Needed: 7,680,000 metal forks a year, each joining one solid copper wire to a circuit board without solder or stripping. Heights are in mm from the board's top.

- Wire: 24 to 22 AWG, copper 0.51 to 0.64. A tool drives it down from above until it stops on plastic at 7.
- The joint must be gas-tight and carry 0.5 A.
- Board: 1.6 thick, with a plated hole of 1.25.
- The fork stands in a plastic block whose top is at 12.5 and must stay covered by it. The block has a seat 2.6 wide at height 1 and a passage 1.6 wide below it, both for metal 0.46 thick, and a pocket from 2.2 up, which widens from 2.8 to 3.
- The fork also has to hold the block down on the board.
- Forks stand in a row at 3.81 pitch.
- Dry indoor air.

A flat blank does the whole job, so a progressive die cuts it from phosphor bronze strip 0.46 thick, with no bends. Tin plating suits both the copper wire and the plated hole.

The slot is 0.4 wide, under the thinnest wire's 0.51, so both tines spring against the copper. It widens to 1.2 at the top, where the edges cut the insulation. The slot's round root is at 2.7, well below the wire, which gives the tines length to bend. They taper toward the tip. A 22 AWG wire uses all of their estimated spring travel, so that size needs testing.

Shoulders at height 1 press on the block's seat and hold it down, and barbs 0.1 proud on each side bite into the plastic. A second pair of shoulders stops on the board.

The tail has a slotted eye 1.4 wide. At this thickness, the 1.25 hole leaves a width of 1.16, so the eye is squeezed by 0.24 and grips without solder.

CAD program (CadQuery, mm):

```python
"""IDC fork."""

import cadquery as cq

PLAY = 0.1
BARB, BARB_L = 0.1, 0.8  # what the fork bites into the plastic on each side, and the barb's length
BOARD_T = 1.6
BLOCK_FLOOR = 1
FORK_T, FORK_W, FORK_H, FORK_TIP, FORK_NECK = 0.46, 2.6, 10.3, 2, 1.6
FORK_SLOT, FORK_ROOT, FORK_MOUTH, FORK_LEAD = 0.4, 2.9, 1.2, 1
EYE_W, EYE_END, EYE_SLOT, EYE_L, FORK_TAIL = 1.4, 1.15, 0.38, 2.2, 2.6  # the board's hole squeezes the eye by 0.24


def fork_corners():
    """The right half of a fork as (y, z): press-fit eye, shoulders on the board and the block, barb, tine and slot."""
    side, barb = FORK_W / 2, BLOCK_FLOOR + BARB_L
    return [(FORK_T / 2, -FORK_TAIL), (EYE_END / 2, -BOARD_T - PLAY), (EYE_W / 2, -0.7 * BOARD_T), (EYE_W / 2, -0.3 * BOARD_T), (EYE_END / 2, 0),
            (FORK_NECK / 2, 0), (FORK_NECK / 2, BLOCK_FLOOR), (side, BLOCK_FLOOR), (side + BARB, barb), (side, barb),
            (side, FORK_ROOT), (FORK_TIP / 2, FORK_H), (FORK_MOUTH / 2, FORK_H), (FORK_SLOT / 2, FORK_H - FORK_LEAD), (FORK_SLOT / 2, FORK_ROOT)]


fork = (
    cq.Workplane("YZ")
    .workplane(offset=-FORK_T / 2)
    .polyline(fork_corners())
    .threePointArc((0, FORK_ROOT - FORK_SLOT / 2), (-FORK_SLOT / 2, FORK_ROOT))
    .polyline([(-y, z) for y, z in fork_corners()[::-1]])
    .close()
    .pushPoints([(0, -BOARD_T / 2)])
    .slot2D(EYE_L, EYE_SLOT, 90)
    .extrude(FORK_T)
)

result = fork
```
